Two inductive switches tell a lifting carriage that it is about to reach its end stops. This part holds them on the fixed yoke under the carriage. Heights are from the yoke's underside, depths from its end face.
- Yoke: 12 mm thick. Its end face has two M4 threads, 16 mm apart and 6 mm up.
- Switches: M8 × 1, 50 mm long, 25 g, with one lock nut each. They lie level, midway between the threads, at 55.5 and 125.5 mm.
- Their sensing faces stand 6.5 mm inward of the end face, 1.5 mm from the carriage's side.
- The carriage moves 50 mm up and down, its side 8 mm inward of the end face.
- The switches see 2 mm at most, so a 20 N pull on a lead may shift one by no more than 0.5 mm.
- Dry clean-room air; 20 a year.

Both switches stand over one pair of threads, so a flat upright strap does the job without a bend. I cut it by laser from S235, 30 wide and 138 high, and zinc-plate it.

Its thickness comes from the switches. Each has only one lock nut, so the strap itself must be the other half of the clamp. In 4 mm an M8 × 1 thread has four turns. Turning the switch in that thread sets the 1.5 mm gap, and the nut locks it from outside, where a spanner reaches it.

The same 4 mm keeps the strap stiff. A 20 N pull at the upper switch acts 119.5 mm above the screws and moves it by 20 × 119.5³ / (3 × 210,000 × 160) = 0.34 mm, within the 0.5 allowed.

The strap lies against the yoke's end face, so the carriage passes it with 8 mm to spare. Two 4.5 mm holes take the M4 screws.

CAD program (FreeCAD, mm):

```python
"""Sensor strap."""

import FreeCAD as App
import Part
from FreeCAD import Vector

TABLE_RANGE = (-12.5, 37.5)
CARRIAGE_TOP = 850
CARRIAGE_T = 24
YOKE_TOP = 772
YOKE_T = 12
CLEAR = {3: 3.4, 4: 4.5, 5: 5.5, 6: 6.6, 8: 9, 10: 11, 12: 13.5}  # clearance holes


def drill(shape, d, start, end, at):
    holes = [Part.makeCylinder(d / 2, end - start, Vector(x, y, start)) for x, y in at]
    return shape.cut(holes)


def block(xs, ys, zs, r):
    box = Part.makeBox(xs[1] - xs[0], ys[1] - ys[0], zs[1] - zs[0], Vector(xs[0], ys[0], zs[0]))
    corners = [e for e in box.Edges if e.BoundBox.ZLength > (zs[1] - zs[0]) / 2]
    return box.makeFillet(r, corners)


CARRIAGE_LOW, YOKE_LOW = CARRIAGE_TOP - CARRIAGE_T, YOKE_TOP - YOKE_T
STRAP_T = 4
LIFT_SENSOR_Z = (CARRIAGE_LOW + TABLE_RANGE[0] + 2, CARRIAGE_TOP + TABLE_RANGE[1] - 2)
STRAP_SCREWS = [(-8, YOKE_T / 2), (8, YOKE_T / 2)]


def make_sensor_strap():
    p = block((-15, 15), (0, LIFT_SENSOR_Z[1] - YOKE_LOW + 12.5), (0, STRAP_T), r=3)
    p = drill(p, CLEAR[4], 0, STRAP_T, STRAP_SCREWS)
    p = drill(p, 8, 0, STRAP_T, [(0, z - YOKE_LOW) for z in LIFT_SENSOR_Z])  # M8 x 1
    return p


result = make_sensor_strap()
Part.show(result)
```
